A reversible plough's frame rolls over on a shaft, and this pin ends the roll by meeting a screw at each side.

- It stands in a 40 mm steel hub plate, 156 mm from the turnover axis and parallel to it. The plate is bored to suit.
- The screws meet it 100 mm ahead of the plate's front face, with 73 kN, about 50,000 times in its life.
- Two ribs on the plate back it, one against each screw, up to 62 mm from that face.
- For the road, a lock bolt whose tip is 80 mm from the face must catch it.
- The lock's body begins 116 mm from the face.
- One is needed for each plough, 500 a year.

The pin is a cantilever that is struck at every turnover, so bending sets its diameter. From the ribs' ends to the screw is 38 mm: 73 kN x 38 mm = 2.8 kNm. At 65 mm diameter that gives 103 MPa. Without the ribs the lever would be 100 mm and the stress 271 MPa, too much for so many blows.

It is 42CrMo4 bar, bought quenched and tempered, because the screw's tip bears on a small spot. The steel must be preheated before it is welded into the plate.

The pin is 152 mm long. Of that, 40 mm fills the plate and 112 mm stands in front: 12 mm past the screw's line, 32 mm past the lock bolt's tip, and 4 mm short of the lock's body. The plate end is turned 0.3 mm smaller, with a taper to lead it in.

CAD program (FreeCAD, mm):

```python
"""Stop pin, along z from the hub plate's back face at z = 0; the plate's front face is at z = 40."""

import FreeCAD as App
import Part
from FreeCAD import Vector

PLAY = 0.3
SLAB = 40
STOP_AT = (100, 64)
STOP_D = 65


def turned(*profile):
    """A piece revolved about z from (diameter, z) corners."""
    points = [Vector(d / 2, 0, z) for d, z in profile]
    face = Part.Face(Part.makePolygon(points + points[:1]))
    return face.revolve(Vector(0, 0, 0), Vector(0, 0, 1), 360)


end = SLAB + STOP_AT[0] + 12

result = turned((0, 0), (STOP_D - 6, 0), (STOP_D - PLAY, 3), (STOP_D - PLAY, SLAB), (STOP_D, SLAB + 1), (STOP_D, end - 2), (STOP_D - 4, end), (0, end))
Part.show(result)
```
